- Core on which the resistance ribbon of a 50 W flat heater is wound; it also holds the two terminal posts.
- Ribbon: bare nichrome 2 × 0.1, 2.7 m long for 15 ohm, in 18 turns. Its outermost runs are centred at x = ±88 from the heater's middle. The turns are 7 apart, except for two of 32, from x = 28 to 60 on each side of the middle, in which the clamping studs stand.
- Posts at x = ±97.5: flat heads 14 along x, 20 across and 1.2 thick, with M3 threads. Their nuts are tightened after winding, and the heads must not turn.
- Insulating sheets of 216 × 82 cover both faces. They must lie flat on ribbon and heads alike, and overlap the ribbon by at least 3.5 at the long sides.
- Two M4 clamping studs pass through at x = ±52; their flanges are 5.5 across.
- Ribbon at about 290 °C, on 220 V mains.
- Yearly need: 16,000.

The ribbon sets the width. 2.7 m in 18 turns is 150 mm a turn, which is once round a card 74 wide and 1 thick. The covers then overlap the ribbon by 3.9 mm at each side.

The post heads set the thickness. They are 1.2 mm thick, and a 1 mm card with 0.1 mm of ribbon on each face comes to the same, so the covers lie flat over both.

Each head sits in a window of 14.4 × 20.4. With 0.2 mm of play all round it can turn only about 1° before its corners meet the card, so the nuts can be tightened without twisting the ribbon's tails. The card's length of 216 leaves a closed strip of 3.3 mm outside each window.

Holes of 6.5 mm clear the studs' flanges. They lie in the two wide turns, where the live ribbon passes the flanges at about 3.6 mm; evenly spaced turns would touch them.

Mica insulates at 290 °C and is stiff enough at 1 mm to wind on. One die stroke cuts outline, holes and windows together, which suits 16,000 a year.

The model, in FreeCAD:

```python
"""Mica card. Its two windows keep the heads of the terminal posts from turning."""

import FreeCAD as App
import Part
from FreeCAD import Vector

HEATER_L = 216
CARD_W = 74
CARD_T = 1
RIBBON_T = 0.1
HEATER_STUDS = 104
STUD_HOLE = 6.5
HEATER_POSTS = 195
POST_HEAD = (14, 20, CARD_T + 2 * RIBBON_T)


def plate(width, height, t, r, holes=()):
    """Flat blank on z = 0; holes are (diameter, places)."""
    blank = Part.makeBox(width, height, t, Vector(-width / 2, -height / 2, 0))
    blank = blank.makeFillet(r, [e for e in blank.Edges if e.BoundBox.ZLength > t / 2])
    for d, places in holes:
        for p in places:
            blank = blank.cut(Part.makeCylinder(d / 2, t, p))
    return blank


STUD_HOLES = (STUD_HOLE, [Vector(-HEATER_STUDS / 2, 0, 0), Vector(HEATER_STUDS / 2, 0, 0)])
POSTS = [Vector(-HEATER_POSTS / 2, 0, 0), Vector(HEATER_POSTS / 2, 0, 0)]

card = plate(HEATER_L, CARD_W, CARD_T, 3, [STUD_HOLES])
window = plate(POST_HEAD[0] + 0.4, POST_HEAD[1] + 0.4, CARD_T, 0.5)
for p in POSTS:
    card = card.cut(window.translated(p))

result = card
Part.show(result)
```
